Two air cylinders drive a slide table through this part, which also carries a tool. y is from the centre line, z from the machine's base, depth forward from the table's front face.

- Table face, from z 19 up at the sides and from z 26.5 up between y ±16.5: M4 threads at y ±20, z 26.5; 2.5 mm pins at y ±14, z 29, standing out 3 mm.
- Rods at y ±10, z 9.5 end in spools. The neck is 7 mm wide, from depth 0 to 4.2; the 11 mm front flange ends at 7.5. They must float 0.5 mm sideways, and the part is lowered onto them.
- A fixed rail's nose, 15.8 mm wide, z 18 to 26.5, reaches depth 6.5.
- A rubber buffer with a 3 mm stem and a barb sits at y 0, z 9.5, facing rearward. It grips 4 mm.
- Tool: M5 at y ±19, z 16, on a flat front.
- Loads at the rods: 158 N forward, 600 N rearward.
- Height limits: z 0 and 32. Yearly: 5,000.

The spools must enter from below and still pull and push, so each gets a slot open at the bottom. It is 8 mm wide in the rear 4 mm, round the neck, and 12 mm wide in front, round the flange. That gives 0.5 mm of float each way, and flared mouths find the necks.

A thickness of 8 mm hides the flanges and the rail's nose behind the tool. The nose stands in a 17 x 10.5 mm window.

Level with the window's lower corners and the tool threads, about 28 mm of width is left. At the 600 N stop this section sees 600 × 8.5 / (28 × 8² / 6) = 17 MPa, light work for 6061-T6.

Steps from both sides suit milling from flat bar: the front first, then the rear faced to thickness, and hard anodising last. The M4 heads sink 4.2 mm deep so that the tool lies flat. The pins slide in blind holes, and the buffer's barb hides in a 5 mm pocket.

The model, in OpenSCAD:

```openscad
/*
End plate. It lies on its front face, z = 0.

X is the brief's y and Y is the brief's z. Z runs rearward, so the face that meets the table, depth 0, is at Z = 8.
*/

$fn = 96;
eps = 0.01;

CLEARANCE = 4.5;  // M4
COUNTERBORE_D = 7.4;  // for ISO 4762 heads
COUNTERBORE_DEEP = 4.2;
DRILL_POINT = 140;
MOUTH = 0.2;  // chamfer at a tapped hole
BREAK = 0.3;  // edge break and lead-in
FINE = 0.1;  // what a small reamer takes out
TABLE_W = 50;
PORT_Y = TABLE_W / 2;  // the plate's sides, flush with the table's
RAIL_SEAT_Z = 18;
BORE_Y = 10;
BORE_Z = 9.5;
BORES = [-BORE_Y, BORE_Y];
RAIL_W = 15;
RAIL_H = 8.5;
HEIGHT = 32;
TABLE_CHAMFER_W = 3;
TABLE_CHAMFER_H = 2.5;
TOP_RELIEF_DEEP = 0.5;
PLATE_T = 8;
PLATE_LOW = 3.2;
PLATE_TOP = HEIGHT - TOP_RELIEF_DEEP;
PLATE_SCREWS = [[-20, 26.5], [20, 26.5]];  // at 4 kN each the joint stays shut to 870 N forward and 1080 N back at the rods
PLATE_PINS = [[-14, 29], [14, 29]];  // ISO 2338 m6: pressed into the table, sliding in the plate
PIN_D = 2.5;
PIN_L = 6;
PIN_DRILLED = 3.8;
PIN_PLAY = 0.05;
TOOL_HOLES = [[-19, 16], [19, 16]];
TOOL_HOLE_D = 5;
WINDOW_W = RAIL_W + 2;  // round the rail's nose
WINDOW_H = RAIL_H + 2;
WINDOW_R = 2.5;
RAIL_Z = RAIL_SEAT_Z + RAIL_H / 2;
FORK_W = 8;  // slots for the rods' spools
FORK_T = 4;
FORK_ROOM_W = 12;
FORK_LEAD = 1;
PLUG_D = 3;  // hole for the rubber buffer
PLUG_ROOM_D = 5;

function point_length(d) = d / 2 / tan(DRILL_POINT / 2);

// Places for holes, which go down from z = 0, in the front face
module on_front(points) {
    for (p = points)
        translate([p[0], p[1], 0]) mirror([0, 0, 1]) children();
}

// Places for holes in the rear face
module on_rear(points) {
    for (p = points)
        translate([p[0], p[1], PLATE_T]) children();
}

module through_hole(d) {
    translate([0, 0, -PLATE_T - eps]) cylinder(h = PLATE_T + 2 * eps, d = d);
}

module counterbore_hole(d, head_d, deep) {
    through_hole(d);
    translate([0, 0, -deep]) cylinder(h = deep + eps, d = head_d);
}

// Blind reamed hole for one of the end plate's pins
module pin_hole(d) {
    rotate_extrude()
        polygon([
            [0, eps],
            [d / 2 + MOUTH + eps, eps],
            [d / 2, -MOUTH],
            [d / 2, -PIN_L / 2 - MOUTH],
            [(d - FINE) / 2, -PIN_L / 2 - MOUTH],
            [(d - FINE) / 2, -PIN_DRILLED],
            [0, -PIN_DRILLED - point_length(d - FINE)]
        ]);
}

// Countersink that is d across
module chamfer_hole(d) {
    translate([0, 0, -d / 2]) cylinder(h = d / 2 + eps, r1 = 0, r2 = d / 2 + eps);
}

// The end plate without its two forks, across X and Y
module plate_outline() {
    shoulder = HEIGHT - TABLE_CHAMFER_H;
    top = PORT_Y - (PLATE_TOP - shoulder) * TABLE_CHAMFER_W / TABLE_CHAMFER_H;
    polygon([
        [-PORT_Y, PLATE_LOW], [PORT_Y, PLATE_LOW], [PORT_Y, shoulder],
        [top, PLATE_TOP], [-top, PLATE_TOP], [-PORT_Y, shoulder]
    ]);
}

// Slots with flared mouths that reach from below up round the rods
module forks(width) {
    mouth = width / 2 + FORK_LEAD;
    for (x = BORES) translate([x, 0]) {
        hull()
            for (y = [-BORE_Z, BORE_Z])
                translate([0, y]) circle(d = width);
        polygon([
            [-mouth - eps, PLATE_LOW - eps],
            [mouth + eps, PLATE_LOW - eps],
            [mouth - 2 * FORK_LEAD, PLATE_LOW + 2 * FORK_LEAD],
            [-mouth + 2 * FORK_LEAD, PLATE_LOW + 2 * FORK_LEAD]
        ]);
    }
}

module window() {
    translate([0, RAIL_Z])
        offset(r = WINDOW_R) offset(delta = -WINDOW_R)
            square([WINDOW_W, WINDOW_H], center = true);
}

// Plate with its front edges broken
module blank() {
    hull() {
        linear_extrude(PLATE_T) offset(delta = -BREAK) plate_outline();
        translate([0, 0, BREAK]) linear_extrude(PLATE_T - BREAK) plate_outline();
    }
}

difference() {
    blank();
    translate([0, 0, -eps]) {
        linear_extrude(PLATE_T + 2 * eps) forks(FORK_W);
        linear_extrude(PLATE_T - FORK_T + eps) forks(FORK_ROOM_W);
        linear_extrude(PLATE_T + 2 * eps) window();
    }
    on_front(PLATE_SCREWS) counterbore_hole(CLEARANCE, COUNTERBORE_D, COUNTERBORE_DEEP);
    on_front([[0, BORE_Z]]) counterbore_hole(PLUG_D, PLUG_ROOM_D, PLATE_T - FORK_T);
    on_front(TOOL_HOLES) {
        through_hole(TOOL_HOLE_D);
        chamfer_hole(TOOL_HOLE_D + 2 * MOUTH);
    }
    // Rear face
    on_rear(TOOL_HOLES) chamfer_hole(TOOL_HOLE_D + 2 * MOUTH);
    on_rear([[0, BORE_Z]]) chamfer_hole(PLUG_D + 2 * BREAK);
    on_rear(PLATE_PINS) pin_hole(PIN_D + PIN_PLAY);
}
```
